Two jobs meet in this part, needed 50,000 times a year: it insulates mains components, up to z 38.8, from a steel cover whose lowest point is z 39.8, and it keeps a fan's air from turning back to its intake. The fan fills x 55–95 and y 0.8–56.8, blowing towards +y; beside it, at the same end, a connector fills x 4–54 up to z 17, while the cover's lip above it comes down only to z 21, with its inner face at y 0.8. An insulating film already stands along both sides, with inner faces at x 2.4 (y 36–215) and x 93.6 (y 59–260), up to z 39.2, and the new part must overlap it; a latch needs its room at x below 10 beyond y 215, from z 13.5 to 27.5. Under two of the cover's screws, steel tabs reach in from the wall to x 10, at y 24–32 and y 219–227; they lie at z 39.2–40.2, and their threaded collars go down to z 38.1.

Only 1 mm lies between the tallest parts and the cover, so a moulded lid is out. A sheet of 0.5 mm flame-retardant polycarbonate fits, at z 39.3 to 39.8, cut on a steel-rule die and folded hot.

Flaps turn down on both sides, inside the standing film, and end at z 31.3. That laps the two by nearly 8 mm, so there is no straight path between them to the steel.

Two more flaps guide the air. One goes down along the fan's side, almost to the floor. The other closes the end above the connector, from the top down to z 17, and so covers the 4 mm gap that the cover's lip leaves. Without them air would turn back round the fan to its intake.

The sheet is cut back to x 11 at y 22–36 and beyond y 215, to clear the two screw tabs; the latch passes well below it. Folds have an inside radius of 1 mm.

CAD program (CadQuery, mm):

```python
"""Top liner."""

import math
import cadquery as cq

W = 96
H = 41
THIN, THICK = 0.8, 1.0  # cover, faceplate and latch; base and handle
CEILING = H - THIN
INSIDE = THIN + THICK
SEAT_DEEP = 0.4
FAN = 40
FAN_LONG = 56
FAN_X = 75
FAN_END = THIN + FAN_LONG
NOTCH_Y = 59
HEADER_Z = (3, 17)
FILM = 0.5
LINER_X, LINER_Y, LINER_LAP = INSIDE + 0.1, ((36, 215), (NOTCH_Y, 260)), 7  # the film's left and right wall
LINER_TOP = CEILING - SEAT_DEEP


def flap(plane, start, side, length, drop):
    """A right-angle bend about start with a flap hanging drop below it, on the plane's +x or -x side."""
    outer, inner = 3 * FILM, 2 * FILM
    c = math.sqrt(0.5)
    return (
        cq.Workplane(plane, origin=start)
        .moveTo(0, outer)
        .threePointArc((side * outer * c, outer * c), (side * outer, 0))
        .lineTo(side * outer, -drop)
        .lineTo(side * inner, -drop)
        .lineTo(side * inner, 0)
        .threePointArc((side * inner * c, inner * c), (0, inner))
        .close()
        .extrude(length)
    )


# film over the parts: two flaps lap inside the liner, two more keep the fan's air from turning back to its intake
r, (left_ys, right_ys), end = 3 * FILM, LINER_Y, THIN + 0.1
left, right, baffle, drop = LINER_X + FILM + r, W - LINER_X - FILM - r, FAN_X - FAN / 2 - r, LINER_TOP - r

liner = (
    cq.Workplane("XY", origin=(0, 0, LINER_TOP - FILM))
    .polyline([
        (left, end + r), (baffle, end + r), (baffle, right_ys[0] + 1), (right, right_ys[0] + 1),
        (right, 288), (11, 288), (11, left_ys[1]), (left, left_ys[1]),
        (left, left_ys[0]), (11, left_ys[0]), (11, 22), (left, 22),
    ])
    .close()
    .extrude(FILM)
)
liner = (
    liner.edges("|Z")
    .edges(cq.selectors.BoxSelector((10, 21, LINER_TOP - 1), (12, left_ys[1] + 1, LINER_TOP + 1)))
    .fillet(1)
)
liner = liner.edges("|Z and >Y").fillet(2)

for axis, side, (y0, y1), bottom in (
    (left, -1, left_ys, drop - LINER_LAP),
    (right, 1, (right_ys[0] + 1, right_ys[1]), drop - LINER_LAP),
    (baffle, 1, (end + 2 * r, FAN_END), THICK + 0.2),
):
    liner = liner.union(flap("XZ", (axis, y1, drop), side, y1 - y0, drop - bottom))
liner = liner.union(flap("YZ", (left, end + r, drop), -1, baffle - left, drop - HEADER_Z[1]))

result = liner
```
